To set the nose of a dough belt over its boards, the front of the belt's bed is lifted by a jack screw on each side. This part passes the lift from the jack screw to the bed's own screw.
- The bed screw is an M8 x 40 cap screw. It runs square through an upright slot in a 3 mm wall, 9 mm wide and 15 mm high, then through a 2 mm shim into the bed, and moves 3 mm up or down from the middle.
- The jack screw is an M10. It stands upright under the bed screw, with its axis 13 mm out from the wall, and pushes up with about 450 N.
- Once set, the bed screw is tightened and clamps everything to the wall.
- Dry, inside a closed housing. 60 a year.

The part is a thick washer with a flat underside. Flat bar of stainless 304, 25 x 20 mm, is sawn to 40 mm and drilled once; nothing needs milling.

The 20 mm thickness comes from the jack screw. Its 10 mm tip reaches from 8 to 18 mm off the wall, so it bears fully on the block. The bed screw still has 15 mm left after the block, the wall and a 2 mm shim.

The 25 mm height keeps the slot covered. At either end of its travel the slot reaches 10.5 mm from the screw, and the block 12.5 mm. Between the 9 mm hole and the underside 8 mm of steel remain, ample for 450 N.

CAD program (CadQuery, mm):

```python
"""Jack block. Lies under a front bed screw's head, on the tip of the jack screw.

Drawn lying on the face that meets the wall: z = 0 is the wall, z points out from it, and y is upright.
"""

import cadquery as cq

JACK_BLOCK = (40, 25, 20)
CLEAR = {3: 3.4, 4: 4.5, 5: 5.5, 6: 6.6, 8: 9, 10: 11, 12: 12.5, 16: 16.5, 18: 18.5}

block = (
    cq.Workplane("XY")
    .box(*JACK_BLOCK, centered=(True, True, False))
    .faces(">Z")
    .workplane()
    .hole(CLEAR[8])
)

result = block
```
